- The front face of a dozer blade: it lifts and rolls blasted rock forward.
- Datum: the cutting edge's bolt line, at mid-width.
- Cutting edge: nine M16 bolts, 189 mm apart. The plate there leans 42 degrees from the vertical, foot forward.
- Side plates: inner faces at ±855.
- Two ribs behind, 20 thick, at ±472. Their tabs pass through this part from 291 to 334 above datum and are welded from the front.
- Two lamps at ±643 shine forward through it. Each needs a window 180 wide, from 657 to 736 above datum, which a welded-in grille fills.
- Total height above datum: 800 at most.
- Peak push 42 kN; sharp, wet rock.
- 20 a year.

Sharp rock slides over this face all shift, so it is 10 mm wear steel of 450 HB. Mild steel would be easier to roll but would wear through sooner.

The plate is laser-cut flat with all its openings, then rolled to an inside radius of 520 mm over 87 degrees. The curve turns the rock up and forward. It ends about 756 mm above the bolt line, within the 800 allowed.

Below the curve an 80 mm strip stays straight, because a flat cutting edge needs a flat seat. Its nine holes are 17.5 mm, 45 mm below the start of the curve.

The slots for the ribs' tabs are 20.4 mm wide, 0.4 more than the ribs. The tabs set the ribs' places, and a weld from the front ties the face to them where the push is carried back. The lamp windows lie near the top, above most of the heap.

CAD program (CadQuery, mm):

```python
"""Mouldboard. x runs to the rear, y across from mid-width and z up.
The brief's datum, the bolt line on the front face, lies at x = -5.7, z = 138.6."""

import math
import cadquery as cq

SIDES = (-1, 1)
CLEAR = {3: 3.4, 5: 5.5, 6: 6.6, 8: 9, 10: 11, 12: 13.5, 16: 17.5, 20: 22}  # ISO 273 holes
FIT_UP = 0.4  # play of a rib's tab across the width of its slot
BLADE_Y = 855
BLADE_SIDE_T = 20
BLADE_T = 10
MOULD_C, MOULD_R, MOULD_ARC, MOULD_LIP = (-362, 520), 520, (-42, 45), 80
BLADE_RIB_Y = 472
EDGE_BOLTS = [(189 * k, 45) for k in range(-4, 5)]
BLADE_LAMP_Y = 643
LAMP_WINDOW_ARC = (32, 43)
LAMP_WINDOW_W = 180
TENON_ARC, TENON_PLAY = (-10, -5.2), 0.3  # degrees over which each rib stands through the mouldboard


def polar(r, angle, centre=(0, 0)):
    return centre[0] + r * math.cos(math.radians(angle)), centre[1] + r * math.sin(math.radians(angle))


def shifted(points, by):
    return [(u + by[0], v + by[1]) for u, v in points]


MOULD_FOOT = polar(MOULD_R, MOULD_ARC[0], MOULD_C)
INWARD = polar(-1, MOULD_ARC[0])
EDGE_SEAT = cq.Plane(origin=(MOULD_FOOT[0], 0, MOULD_FOOT[1]), xDir=(0, 1, 0), normal=(INWARD[0], 0, INWARD[1]))


def make_mouldboard():
    foot, lip = MOULD_ARC[0], polar(MOULD_LIP, MOULD_ARC[0] - 90)
    ends = [polar(r, foot, MOULD_C) for r in (MOULD_R, MOULD_R + BLADE_T)]
    part = blade_sector(*MOULD_ARC).extrude(BLADE_Y, both=True)
    part = part.union(cq.Workplane("XZ").polyline(ends + shifted(ends[::-1], lip)).close().extrude(BLADE_Y, both=True))
    for s in SIDES:  # lamp windows, and slots for the ribs
        part = part.cut(blade_sector(*LAMP_WINDOW_ARC, y=s * BLADE_LAMP_Y).extrude(LAMP_WINDOW_W / 2, both=True))
        slot = blade_sector(TENON_ARC[0] - TENON_PLAY, TENON_ARC[1] + TENON_PLAY, y=s * BLADE_RIB_Y)
        part = part.cut(slot.extrude((BLADE_SIDE_T + FIT_UP) / 2, both=True))
    return part.copyWorkplane(cq.Workplane(EDGE_SEAT)).pushPoints(EDGE_BOLTS).hole(CLEAR[16], BLADE_T)


def blade_sector(start, end, y=0):
    middle, outer = (start + end) / 2, MOULD_R + BLADE_T
    return (
        cq.Workplane("XZ", origin=(0, y, 0))
        .moveTo(*polar(MOULD_R, start, MOULD_C))
        .threePointArc(polar(MOULD_R, middle, MOULD_C), polar(MOULD_R, end, MOULD_C))
        .lineTo(*polar(outer, end, MOULD_C))
        .threePointArc(polar(outer, middle, MOULD_C), polar(outer, start, MOULD_C))
        .close()
    )


result = make_mouldboard()
```
